At the foot of a vertical lifting tube, this part joins the tube to everything that hangs below. Its datum is the tube's axis. The tube is 16 mm in diameter, is drawn down by an M10 stud from below, and is clocked by a 3 mm dowel whose centre lies on the tube's surface, toward +X. Two 6 mm rods hang below at 21 mm on either side along X and must be removable. A 10 mm guide rod passes at X = 45 mm and slides by 80 mm on an M3 cross screw in its slot. When that travel is used up, the ground can push the rod up with 80 N. Soil dust and damp reach the part, the motor lifts its weight, and the yearly need is one.

What matters is the alignment of four parallel holes, so I mill the part from one 6061 block and locate the holes in both faces from the same edges. It measures 87 x 22 x 14 mm and weighs about 60 g.

The tube sits 6 mm deep in a 16.05 mm recess, which centres it, while the stud passes a 10.5 mm hole. The dowel hole breaks into the recess, so half the pin lies in the block and half in the tube's keyway.

The 80 N at 45 mm bends the block with 3.6 N m. Counting only the 8 mm under the recess and the 11.5 mm beside the stud's hole, that is 29 MPa, far below yield.

The two hanging rods enter blind holes 10 mm deep, and M4 set screws from one side release them. The guide rod runs in a 10.2 mm reamed hole, with a tapped M3 hole from the other side for its cross screw.

The model, in CadQuery:

```python
"""Crosshead."""

import cadquery as cq

LEAD_IN = 0.5
DOWEL_PRESS = 0.03  # off the hole that keeps a dowel

COLUMN_D = 16
COLUMN_SCREW_CLEARANCE = 10.5
ROD_X, ROD_D = 45, 10
ROD_PLAY = 0.2
CROSSHEAD_T = 14
CROSSHEAD_W = 22
CROSSHEAD_X = (-29, 58)
COLUMN_SEAT = 6
KEY_D = 3
YOKE_ROD_X, YOKE_ROD_D = 21, 6
YOKE_ROD_SEAT = 10

rod_bore = ROD_D + ROD_PLAY
yoke_rods = [(-YOKE_ROD_X, 0), (YOKE_ROD_X, 0)]

# Plate
body = (
    cq.Workplane("XY")
    .center(sum(CROSSHEAD_X) / 2, 0)
    .rect(CROSSHEAD_X[1] - CROSSHEAD_X[0], CROSSHEAD_W)
    .extrude(CROSSHEAD_T)
    .edges("|Z")
    .fillet(4)
)

# Column seat with its screw hole and lead-in
body = (
    body.faces(">Z")
    .workplane(origin=(0, 0, 0))
    .cboreHole(COLUMN_SCREW_CLEARANCE, COLUMN_D + 0.05, COLUMN_SEAT)
    .faces(">Z")
    .edges(cq.selectors.RadiusNthSelector(-1))
    .chamfer(LEAD_IN)
)

# Key between column and crosshead
body = (
    body.faces(">Z")
    .workplane(origin=(COLUMN_D / 2, 0, 0))
    .hole(KEY_D - DOWEL_PRESS)
)

# Rod bore
body = (
    body.faces(">Z")
    .workplane(origin=(ROD_X, 0, 0))
    .cskHole(rod_bore, rod_bore + 2 * LEAD_IN, 90)
)

# Yoke rod seats, from below
body = (
    body.faces("<Z")
    .workplane(origin=(0, 0, 0))
    .pushPoints(yoke_rods)
    .cskHole(YOKE_ROD_D + 0.1, YOKE_ROD_D + 0.8, 90, depth=YOKE_ROD_SEAT)
)

# M4 set screws for the yoke rods
yoke_screws = (
    cq.Workplane("XZ", origin=(0, -CROSSHEAD_W / 2, YOKE_ROD_SEAT / 2))
    .pushPoints(yoke_rods)
    .circle(4 / 2)
    .extrude(-(CROSSHEAD_W / 2 - 2))
)

# M3 set screw for the rod
rod_screw = (
    cq.Workplane("XZ", origin=(ROD_X, CROSSHEAD_W / 2, CROSSHEAD_T / 2))
    .circle(3 / 2)
    .extrude(CROSSHEAD_W / 2 - 4)
)

result = body.cut(yoke_screws).cut(rod_screw)
```
